A stacker's steered drive wheel hangs under this part by a slewing ring, and pushes up with up to 11 kN. From the steering axis, x right and y rearward, two webs 25 thick carry it at x ±240, with M12 threads at y -80, 25 and 130; the ring's outer race is 295 in diameter and stands 3 above the webs' tops, with twelve 11 mm holes on a 270 circle from 15° in steps of 30°, while its inner race, 226 across, turns with the motor that stands up through the middle. A gearmotor on top, geared to it, sits at (178.75, 0), with a 60 mm pilot and four screws on a 68 square; steering stops stand on the 270 circle at ±67.5°, a switch bracket at (-194, ±12), a 15 mm hose and a cable bundle pass at (-201, 105) and (-190, 133), and a bulkhead stands at y 163. 200 a year.

Gear mesh depends on the distance between ring and gearmotor, so one plate carries both, and their seats are milled in one set-up. Small holes of 5.5 mm hold the blank to the table for that.

The blank is laser-cut from 20 mm S355, 520 x 323. A seat of 295.1, 3 mm deep, centres the ring from below. The 236 bore clears the turning race by 5 mm all round. Ring, stops, gearmotor and bracket screw into threads in the plate; the webs' screws pass through 13.5 mm holes.

Beside the bore only two strips about 43 wide remain. Working alone they would see about 220 MPa at the ring's screw holes, under S355's yield, and the bolted ring, 35 high, takes most of that moment.

A slot 38 wide in the rear edge lets hose and cables pass. The plate stops 2 mm short of the bulkhead.

CAD program (CadQuery, mm):

```python
"""Drive plate."""

import math
import cadquery as cq

BOTH = (1, -1)
CLEAR = {3: 3.4, 4: 4.5, 5: 5.5, 6: 6.6, 8: 9, 10: 11, 12: 13.5, 16: 17.5}  # ISO 273 clearance holes


def sin(degrees):
    return math.sin(math.radians(degrees))


def cos(degrees):
    return math.cos(math.radians(degrees))


def pair(u, v):
    """Two places, left and right."""
    return [(u, v), (-u, v)]


def grid(du, dv, u=0, v=0):
    """Four places, du and dv to each side of (u, v)."""
    return [(u + a * du, v + b * dv) for a in BOTH for b in BOTH]


def ring(r, angles, u=0, v=0):
    """Places on a circle about (u, v)."""
    return [(u + r * cos(a), v + r * sin(a)) for a in angles]


def shifted(places, u, v):
    return [(a + u, b + v) for a, b in places]


BULK_Y = 18  # front face of the bulkhead; y here, in HOSE_SLOT and in PLATE_BOLT_YS counts from the truck's origin, with the steering axis at STEER_Y
HOSE_SLOT = ((-214, -176), (-56, 40))
WEB_X = 240
STEER_Y = -145
MODULE = 2.5
GEAR_TEETH = 123
PINION_TEETH = 20
PINION_X = MODULE * (GEAR_TEETH + PINION_TEETH) / 2
RING_D = 295
RING_OUTER_R = 135
RING_OUTER_HOLES = ring(RING_OUTER_R, range(15, 375, 30))
SLEEVE_HOLES = ring(RING_OUTER_R, (67.5, -67.5))
PLATE_T, PLATE_PILOT, PLATE_BORE, REDUCER_PILOT = 20, 3, 236, 60
PLATE_BOLT_YS = (-225, -120, -15)
PLATE_HOLES = [(s * WEB_X, y - STEER_Y) for s in BOTH for y in PLATE_BOLT_YS]
REDUCER_HOLES, HOLD_DOWN_HOLES = grid(34, 34, PINION_X), pair(195, -95) + pair(125, 140)
ZERO_X = -172
ZERO_HOLES = [(-22, 12), (-22, -12)]


def mirrored(corners):
    """The right half of an outline, and its left half."""
    return corners + [(-u, v) for u, v in corners[::-1]]


plate = (
    cq.Workplane("XY")
    .polyline(mirrored([(WEB_X + 20, BULK_Y - 2 - STEER_Y), (WEB_X + 20, -105), (120, -162)]))
    .close()
    .extrude(PLATE_T)
)
plate = plate.edges("|Z").edges(">>Y[1]").fillet(20)
plate = plate.edges("|Z and >Y").fillet(8)
plate = plate.edges("|Z and <Y").fillet(40)

ring_pilot = cq.Workplane("XY").circle((RING_D + 0.1) / 2).extrude(PLATE_PILOT)

(slot_x0, slot_x1), (slot_y0, slot_y1) = HOSE_SLOT
hose_slot = (
    cq.Workplane("XY")
    .box(slot_x1 - slot_x0, slot_y1 - slot_y0, PLATE_T, centered=False)
    .edges("|Z")
    .fillet(12)
    .translate((slot_x0, slot_y0 - STEER_Y, 0))
)

result = (
    plate.faces(">Z")
    .workplane(origin=(0, 0, PLATE_T))
    .hole(PLATE_BORE)
    .cut(ring_pilot)
    .pushPoints([(PINION_X, 0)])
    .hole(REDUCER_PILOT + 0.1)
    .pushPoints(RING_OUTER_HOLES + SLEEVE_HOLES)
    .hole(10)
    .pushPoints(PLATE_HOLES)
    .hole(CLEAR[12])
    .pushPoints(REDUCER_HOLES)
    .hole(6)
    .pushPoints(HOLD_DOWN_HOLES)  # for the mill's table
    .hole(CLEAR[5])
    .cut(hose_slot)
    .pushPoints(shifted(ZERO_HOLES, ZERO_X, 0))
    .hole(5)
)
```
